This is the dry body of an underwater vehicle's side pod, 600 a year. It joins motor, lamp and hull, and sees 1.5 MPa outside in salt water.

Datum: pod axis, x forward.

- **Hull:** a 90 mm tube, parallel, its axis 83 mm inboard. M3 threads 5.8 mm deep at x = -14, 53 and 67, in rows 25° above and below the line between the axes.
- **Wire tube:** on that line at x = 60; 16 mm, with two O-rings and a 19 × 2 mm collar midway, lying against the hull.
- **Tail plug:** flange at x = -20, O-ring for a 49 mm bore at -16, M48 × 1 male thread from -11.5 to -6.
- **Light dome:** mouth at x = 74, M52 × 1 female thread from 80.3 to 86.5, sealing bores of 52.6 mm at 77.5 and 50 mm at 91.
- **Lamp holder:** 43.9 mm, from x = 76; its rim stops on the nose at 95.
- **Motor:** 32 mm, x = -2 to 55.

A water jet passes between pod and hull; leave x = 15 to 45 open.

The tube must hold pressure and also fit a round hull beside it. I extrude 6061-T6 with the web and curved foot in the section, so no bracket or weld is needed. Milling then leaves two feet, at x = -20 to -8 and 48 to 71, and the jet passes between them.

Each screw seat is 3 mm thick and flat, square to its M3 screw. Four of the six screws stand round the wire tube's port, where the joint must stay closed.

The motor's room is bored to 53 mm, leaving a 1.5 mm wall to save weight. Hoop stress there is 1.5 × 56/(2 × 1.5) = 28 MPa. The tail keeps a 49 mm sealing bore with a lead-in cone, and its thread lies inside the seal, so it stays dry.

The nose is turned in one chucking: shoulder, two O-ring grooves and thread. Under the front groove 1.8 mm of wall remains. Hard anodising protects the sealing faces.

The model, in FreeCAD:

```python
"""Pod tube. Its axis is z here, which is the brief's x with the same zero; the hull lies toward -x."""

import FreeCAD as App
import Part
from FreeCAD import Vector
from math import cos, hypot, radians, sin, tan

EDGE = 0.3
LEAD_IN = 0.5
GROOVES = {1.5: (2, 1.2), 2: (2.5, 1.6)}  # O-ring cord: width and depth of its room, 20% squeeze
COATED_SLIP = 0.15  # a spigot's play in a sealing bore, of which their anodising takes 0.1
SEAL_LEAD, PORT_LEAD_ANGLE = 1.2, 30  # the cone by which an O-ring enters its bore
HULL_D = 90
SCREW_RIB_ANGLE = 25
POD_Y, POD_D, POD_X, POD_SHOULDER_X = 83, 56, (-20, 95), 74
POD_BORE, POD_RELIEF, NOSE_BORE, NOSE_STEP_X, POD_CORE = 49, 53, 44, 71, 43  # bored from an extrusion's core, and relieved to float
NOSE_THREAD, NOSE_THREAD_X, NOSE_SEAL_D, NOSE_SEAL_X = 52, (81.1, 87), 50, 91
MOUTH_SEAL_X = 77.5  # the O-ring here keeps the thread dry, and the one at NOSE_SEAL_X backs it up
MOUTH_SEAL_D = 52.6
MOUTH_SPIGOT_X = 79.5
FOOT_WEB, FOOT_SEAT, FOOT_TOE = 20, 48, 4.5  # the screws' seats count from the hull's axis
FOOT_GAP_X, FOOT_END_X, POD_SCREW_X = (-8, 48), 71, (-14, 53, 67)  # the vertical thruster's jet passes between the two feet
FEED_X = 60
FEED_D = 16
FEED_COLLAR_D = 19
FEED_COLLAR = 2
CONE_THREAD = 48
POD_THREAD_X = (-12.5, -5)
FEED_FLOOR = HULL_D / 2 + FEED_COLLAR + 0.2 - POD_Y
X = Vector(1, 0, 0)
Z = Vector(0, 0, 1)
FOOT_SCREWS = [(Vector(-POD_Y, 0, x), App.Rotation(Z, angle).multVec(X))
               for angle in (-SCREW_RIB_ANGLE, SCREW_RIB_ANGLE) for x in POD_SCREW_X]


def turned(*corners):
    """A turned piece; a corner is diameter, z and, if it has one, its chamfer."""
    points = [Vector(c[0] / 2, 0, c[1]) for c in corners]
    outline = []
    for i, (corner, p) in enumerate(zip(corners, points)):
        if len(corner) > 2:
            for q in (points[i - 1], points[(i + 1) % len(points)]):
                outline.append(p + (q - p).normalize() * corner[2])
        else:
            outline.append(p)
    face = Part.Face(Part.makePolygon(outline + outline[:1]))
    return face.revolve(Vector(0, 0, 0), Z, 360)


def hole(at, way, d, depth):
    return Part.makeCylinder(d / 2, depth, at, way)


def groove(d0, d1, z0, z1):
    return turned((d0, z0), (d1, z0), (d1, z1), (d0, z1))


def seal_groove(bore, z, cord):
    """The groove in a spigot whose O-ring seals in this bore."""
    width, depth = GROOVES[cord]
    return groove(bore - 2 * depth, bore + 1, z - width / 2, z + width / 2)


def seal_port(throat, out, d, depth, rise):
    """A sealing bore from its throat inward, and the cone that leads into it from outside."""
    lead = Part.makeCone(d / 2, d / 2 + rise * tan(radians(PORT_LEAD_ANGLE)), rise, throat, out)
    return [hole(throat, out * -1, d, depth), lead]


def edges_at(shape, *places):
    """The upright edges nearest to these places."""
    upright = [e for e in shape.Edges
               if len(e.Vertexes) == 2 and abs(e.Vertexes[0].Z - e.Vertexes[1].Z) > 1]
    return [min(upright, key=lambda e: hypot(e.CenterOfMass.x - x, e.CenterOfMass.y - y)) for x, y in places]


def pod_extrusion(start, end):
    """The extrusion: tube, web and a foot that lies on the hull, with a flat seat for each row of screws."""
    base, length = Vector(0, 0, start), end - start
    hull, angle = Vector(-POD_Y, 0, start), radians(SCREW_RIB_ANGLE)
    turn = App.Rotation(Z, SCREW_RIB_ANGLE)
    heel, toe = [hull + turn.multVec(Vector(r, FOOT_TOE, 0)) for r in (HULL_D / 2 - 1, FOOT_SEAT)]
    ankle = hull + Vector((FOOT_SEAT - FOOT_WEB / 2 * sin(angle)) / cos(angle), FOOT_WEB / 2, 0)
    side = [heel, toe, ankle, Vector(0, FOOT_WEB / 2, start)]
    other_side = [Vector(p.x, -p.y, p.z) for p in reversed(side)]
    foot = Part.Face(Part.makePolygon([hull] + side + other_side + [hull])).extrude(Z * length)
    body = Part.makeCylinder(POD_D / 2, length, base).fuse(foot)
    body = body.cut(Part.makeCylinder(POD_CORE / 2, length, base))
    body = body.cut(Part.makeCylinder(HULL_D / 2, length, hull)).removeSplitter()
    for corner, radius in ((heel, 0.8), (toe, 0.8), (ankle, 3), (Vector(-POD_D / 2, FOOT_WEB / 2, start), 2)):
        body = body.makeFillet(radius, edges_at(body, (corner.x, corner.y), (corner.x, -corner.y)))
    return body


(tail, nose), (thread_start, thread_end) = POD_X, POD_THREAD_X
tube = pod_extrusion(tail, POD_SHOULDER_X)
for start, end in (FOOT_GAP_X, (FOOT_END_X, nose)):
    tube = tube.cut(Part.makeBox(POD_Y - POD_D / 2, HULL_D, end - start, Vector(-POD_Y, -HULL_D / 2, start)))

mouth = turned((POD_CORE, POD_SHOULDER_X), (MOUTH_SEAL_D - COATED_SLIP, POD_SHOULDER_X),
               (MOUTH_SEAL_D - COATED_SLIP, MOUTH_SPIGOT_X - EDGE),
               (NOSE_THREAD, MOUTH_SPIGOT_X), (NOSE_THREAD, NOSE_THREAD_X[1], 0.7),
               (NOSE_SEAL_D - COATED_SLIP, NOSE_THREAD_X[1]), (NOSE_SEAL_D - COATED_SLIP, nose, LEAD_IN), (POD_CORE, nose))
tube = tube.fuse(mouth).removeSplitter()

bore = turned((0, tail), (POD_BORE + 1, tail), (POD_BORE, tail + SEAL_LEAD), (POD_BORE, thread_start - LEAD_IN), (CONE_THREAD, thread_start),
              (CONE_THREAD, thread_end), (POD_RELIEF, thread_end), (POD_RELIEF, NOSE_STEP_X), (NOSE_BORE, NOSE_STEP_X),
              (NOSE_BORE, nose - SEAL_LEAD), (NOSE_BORE + 0.8, nose), (0, nose))
cuts = [
    bore,
    groove(NOSE_THREAD - 1.5, NOSE_THREAD + 1, MOUTH_SPIGOT_X, NOSE_THREAD_X[0]),
    seal_groove(MOUTH_SEAL_D, MOUTH_SEAL_X, 1.5),
    seal_groove(NOSE_SEAL_D, NOSE_SEAL_X, 1.5),
    hole(Vector(FEED_FLOOR, 0, FEED_X), X * -1, FEED_COLLAR_D + 0.5, 10),
]
cuts += seal_port(Vector(FEED_FLOOR + SEAL_LEAD, 0, FEED_X), X * -1, FEED_D, 15, 5)
cuts += [hole(at, out, 3.4, FOOT_SEAT + 1) for at, out in FOOT_SCREWS]
for tool in cuts:
    tube = tube.cut(tool)

result = tube.removeSplitter()
Part.show(result)
```
